Gas leaves a vacuum chamber through a vertical duct in its floor, down to a pump flange. This job is the duct.

Along its axis, from the bottom:
- The flange has a nominal 100 mm bore and takes the duct in a seat 4 mm deep, bored to suit.
- Above the flange's back, clamps and hands need at least 70 mm clear before the chamber's underside.
- The floor is 5 mm thick there, with a hole bored to suit.
- The duct must stand at least 25 mm over the floor to stop sliding flakes. Three baffle legs hook over its top rim.

Clear bore at least 95 mm; length at most 140 mm. It carries 250 N of pump and valve, 1 bar of outside air and 150 °C bakes. All joints must be gas-tight. Yearly need: 60.

Stock 304L tube of 104 x 2 mm does this job with no forming. Its 100 mm bore matches the flange and clears the 95 mm asked.

The length of 122 mm adds up from the bottom: 4 mm in the flange seat, 83 mm of clear space for clamps, 5 mm through the floor and 30 mm standing above it.

Loads are small. The hanging pump gives 250 / (π × 102 × 2) ≈ 0.4 MPa, and outside air 0.1013 × 52 / 2 ≈ 2.6 MPa of hoop stress.

The tube is sawn square and deburred. A square lower end seats evenly in the flange, and a square, plain rim gives the three legs one level to hook on. The tube has no holes or steps of its own to trap gas.

The model, in build123d:

```python
"""Pump tube."""

from build123d import *

TUBE_D = 104
TUBE_WALL = 2
TUBE_L = 122
TUBE_BORE = TUBE_D - 2 * TUBE_WALL
ON_BASE = (Align.CENTER, Align.CENTER, Align.MIN)

with BuildPart() as tube:
    Cylinder(TUBE_D / 2, TUBE_L, align=ON_BASE)
    Hole(TUBE_BORE / 2)

result = tube.part
```
